Two of these wheels carry the rear of a 430 g robot sweeper over hard indoor floors, at about 180 rpm. Measured from the wheel's centre, the floor is 10 mm below. A knurled steel pin, 3 mm in diameter and 20 mm long, is pressed through the wheel and turns with it; its collar, 4.6 mm across, lies between 2.6 and 3.5 mm to one side of the centre and is where the wheel must stop. The wheel runs in an opening 22 mm long and 13 mm wide, under a hood of 11 mm radius. One wheel may have to take the whole rear load of 2.2 N. We need 400,000 a year.

The floor fixes the diameter at 20 mm. The load is small, so I mould the wheel in ABS with a 1.4 mm web between a 6 mm hub and a rim 1.7 mm thick, which avoids a thick section that would sink. The tread is 7 mm wide and leaves 3 mm to each side of the opening.

The hub ends 2.6 mm from the centre on both sides, 0.9 mm inside the rim's faces. The pin's collar therefore lies flush in the recess, and the wheel can go on either way round. The bore is 2.97 mm for the press fit, with a lead-in at each end.

Four grooves run round the tread, which falls away by 0.06 mm toward its edges: the inner two are 0.18 mm deep, the outer two 0.16 mm. They would lock the wheel in a plain two-part mould, so two side splits form the tread. The gate sits on the rim's flank, which never touches the floor.

CAD program (FreeCAD, mm):

```python
"""Idler wheel."""

import FreeCAD as App
import Part
from FreeCAD import Vector

LEAD_IN = 0.3
IDLER_D = 20
IDLER_W = 7
IDLER_PIN_D = 3
IDLER_COLLAR_T = 0.9
WEB_T = 1.4


def turned(points):
    """Revolves a section of (radius, z) points about z."""
    section = Part.makePolygon([Vector(x, 0, z) for x, z in [*points, points[0]]])
    return Part.Face(section).revolve(Vector(0, 0, 0), Vector(0, 0, 1), 360)


r, half, rim = IDLER_D / 2, IDLER_W / 2, IDLER_D / 2 - 1.7
hub = half - IDLER_COLLAR_T
bore = (IDLER_PIN_D - 0.03) / 2
side = [
    # the bore with a lead-in at its mouth
    (bore, hub - LEAD_IN), (bore + LEAD_IN, hub),
    (3, hub), (3.05, WEB_T / 2), (rim - 0.05, WEB_T / 2), (rim, half), (r - 0.4, half), (r - 0.06, half - 0.4),
]
wheel = turned([*side, (r, 0), *[(x, -z) for x, z in side[::-1]]])
for z in (-2.3, -0.9, 0.9, 2.3):
    wheel = wheel.cut(turned([(r + 0.1, z - 0.4), (r - 0.2, z - 0.1), (r - 0.2, z + 0.1), (r + 0.1, z + 0.4)]))

result = wheel
Part.show(result)
```
